Four of these close the ends of two T-slot rails sunk in a robot's deck, so 2,000 a year. They get knocked against door frames.

Datum: the rail's end face is y = 0, the underside of its middle is the origin, z up, and the cap extends toward -y.

- Rail: 25 x 25 mm. Its slot is 6.5 mm open through 2.2 mm lips, 14.3 mm wide inside and 8 mm deep. T-nuts 11 mm wide must slide in from outside with the cap on.
- Rail's end thread: M6 at z = 12.5, for a button-head screw with a 10.5 mm head.
- Deck pocket: 41.4 mm wide at its floor and widening upward by 0.6 degrees a side, floor at z = 0, with M3 threads at x = ±15.3, y = -6.5 for cap screws with 5.5 mm heads.
- The body's end wall is at y = -14 at the floor and leans in 1.5 degrees. The deck, at z = 25, meets it in a 4 mm round.

The cap has to look like part of the body and still leave the slot open. It is an ABS moulding, 41 mm wide at the back for 0.2 mm of play each side at the pocket's floor, and its face and round edge carry on the body's. The draft of both parts opens that play to about 0.6 mm at the top of the face.

The rail's slot runs right through it and widens slightly outward. That gives draft along the mould's pull and guides a nut in.

Below the slot, and just breaking into its floor, a round keyhole, 11.2 mm across, lets the M6 head in to a 2.5 mm web at the back. The screw draws that web against the rail, so no gap opens between them. Two counterbores take the M3 heads down to a 3 mm foot, which holds the cap to the deck.

The rest would be a thick lump that sinks as it cools. So it is cored out from the back, leaving a face up to 3 mm thick and a wall of about 2 mm round the keyhole. In front of the counterbores the face is up to 4.4 mm thick, and a faint sink may show there.

A core that stops level with the slot's floor leaves a solid bar between the slot and each counterbore, 4.9 mm wide and 8 mm high, which sinks in plain view on the deck. So the core is carried up on both sides to z = 22, from x = ±8.85 to ±10.35. That leaves 3 mm under the deck, 2.2 mm behind its round edge, about 1.7 mm beside the slot and 1.8 mm beside the counterbore.

The part in FreeCAD (millimetres):

```python
"""Rail cap. Its back faces the rail's end at y = 0; its face and round edge continue the shell's; the rail's end screw draws the web behind its keyhole against the rail."""

import math
import FreeCAD as App
import Part
from FreeCAD import Vector

BODY_L = 302
SEAM_Z = 118
DECK_Z = 181
END_SLOPE = 1.5
DECK_EDGE_R = 4
SHELL_H = DECK_Z - SEAM_Z
DRAFT = 0.6
RAIL = 25
RAIL_L = 272
SLOT_OPEN, SLOT_LIP, SLOT_W, SLOT_SIDE, SLOT_DEEP = 6.5, 2.2, 14.3, 3.6, 8  # 25 series T-slot
CAP_W = 41
CAP_FOOT, CAP_WALL, CAP_WEB, CAP_WEB_HOLE = 3, 2, 2.5, 6.4
CAP_SCREW_X, CAP_SCREW_Y, CAP_BORE, KEYHOLE_D = 15.3, 6.5, 6.5, 11.2


def tan(degrees):
    return math.tan(math.radians(degrees))


def drafted(points, length, draft=DRAFT):
    """A prism from y = 0 towards -y that narrows by the draft; points are (x, z), counterclockwise."""
    inset = length * tan(draft)
    corners = [Vector(x, 0, z) for x, z in points]
    far = []
    for k, p in enumerate(corners):
        u = (p - corners[k - 1]).normalize()
        v = (corners[(k + 1) % len(corners)] - p).normalize()
        n1, n2 = Vector(-u.z, 0, u.x), Vector(-v.z, 0, v.x)
        far.append(p + (n1 + n2) * (inset / (1 + n1.dot(n2))) + Vector(0, -length, 0))
    wires = [Part.makePolygon(c + c[:1]) for c in (corners, far)]
    return Part.makeLoft(wires, True, True)


def rectangle(x, z, width, height):
    """The corners of a rectangle centred on x that stands on z."""
    return [(x - width / 2, z), (x + width / 2, z), (x + width / 2, z + height), (x - width / 2, z + height)]


def post(d, z, height, draft=DRAFT):
    """A drafted round post, d across at its tip at z, whose root lies height away."""
    wide = d / 2 + height * tan(draft)
    return Part.makeCone(d / 2, wide, height, Vector(0, 0, z))


CHANNEL_H = SHELL_H - RAIL


def slot_points():
    """Half of the T-slot, from its mouth to its floor, as (x, depth)."""
    return [(SLOT_OPEN / 2, 0), (SLOT_OPEN / 2, SLOT_LIP), (SLOT_W / 2, SLOT_LIP), (SLOT_W / 2, SLOT_SIDE), (SLOT_W / 2 - SLOT_DEEP + SLOT_SIDE, SLOT_DEEP)]


CAP_D = (BODY_L - RAIL_L) / 2 - CHANNEL_H * tan(END_SLOPE)


def hollow_wire(depth):
    """The outline of the hollow round the keyhole, at a depth from the back."""
    inset = depth * tan(DRAFT)
    side = CAP_SCREW_X - CAP_BORE / 2 - CAP_WALL + 0.4 - inset
    low, high = CAP_WALL + inset, RAIL - SLOT_DEEP - inset
    inner = KEYHOLE_D / 2 + CAP_WALL + inset
    r = 1.5 - inset
    bend = r * (1 - math.sqrt(0.5))

    def at(x, z):
        return Vector(x, -depth, z)

    def line(a, b):
        return Part.LineSegment(at(*a), at(*b)).toShape()

    def arc(a, b, c):
        return Part.Arc(at(*a), at(*b), at(*c)).toShape()

    return Part.Wire([
        line((-side + r, low), (side - r, low)),
        arc((side - r, low), (side - bend, low + bend), (side, low + r)),
        line((side, low + r), (side, high)),
        line((side, high), (inner, high)),
        line((inner, high), (inner, RAIL / 2)),
        arc((inner, RAIL / 2), (0, RAIL / 2 - inner), (-inner, RAIL / 2)),
        line((-inner, RAIL / 2), (-inner, high)),
        line((-inner, high), (-side, high)),
        line((-side, high), (-side, low + r)),
        arc((-side, low + r), (-side + bend, low + bend), (-side + r, low)),
    ])


def cap_hollow():
    """The cap is cored out from the back, round its keyhole and up beside its slot."""
    beside = (SLOT_W / 2 + CAP_SCREW_X - CAP_BORE / 2) / 2  # midway between the slot and a counterbore
    hollow = Part.makeLoft([hollow_wire(0), hollow_wire(CAP_D - 3)], True, True)
    # up to 3 mm under the deck, so that no thick bar sinks there
    bars = [drafted(rectangle(x, RAIL / 2, 1.5, RAIL / 2 - 3), CAP_D - 3) for x in (beside, -beside)]
    return hollow.multiFuse(bars).removeSplitter()


slot = [(x, RAIL - deep) for x, deep in slot_points()[1:]]

deck_edge = Vector(0, RAIL * tan(END_SLOPE) - CAP_D, RAIL)
side = [(0, 0), (0, RAIL), (deck_edge.y, RAIL), (-CAP_D, 0), (0, 0)]
profile = Part.Face(Part.makePolygon([Vector(-CAP_W / 2, y, z) for y, z in side]))
part = profile.extrude(Vector(CAP_W, 0, 0))
part = part.makeFillet(DECK_EDGE_R, [e for e in part.Edges if (e.CenterOfMass - deck_edge).Length < 0.01])
part = part.common(drafted(rectangle(0, -2 * RAIL, CAP_W, 4 * RAIL), CAP_D + 1))

slot_outline = slot[::-1] + [(SLOT_OPEN / 2, RAIL + 1), (-SLOT_OPEN / 2, RAIL + 1)] + [(-x, z) for x, z in slot]
cuts = [drafted(slot_outline, CAP_D + 1, -DRAFT)]
for keyhole in (post(KEYHOLE_D, CAP_WEB, CAP_D), post(CAP_WEB_HOLE, 0, CAP_D)):
    cuts.append(keyhole.rotated(Vector(0, 0, 0), Vector(1, 0, 0), 90).translated(Vector(0, 0, RAIL / 2)))
for s in (1, -1):
    screw = Vector(s * CAP_SCREW_X, -CAP_SCREW_Y, 0)
    cuts.append(post(CAP_BORE - 0.45, CAP_FOOT, RAIL).translated(screw))
    cuts.append(Part.makeCylinder(1.7, CAP_FOOT, screw))
cuts.append(cap_hollow())
for tool in cuts:
    part = part.cut(tool)

result = part.removeSplitter()
Part.show(result)
```
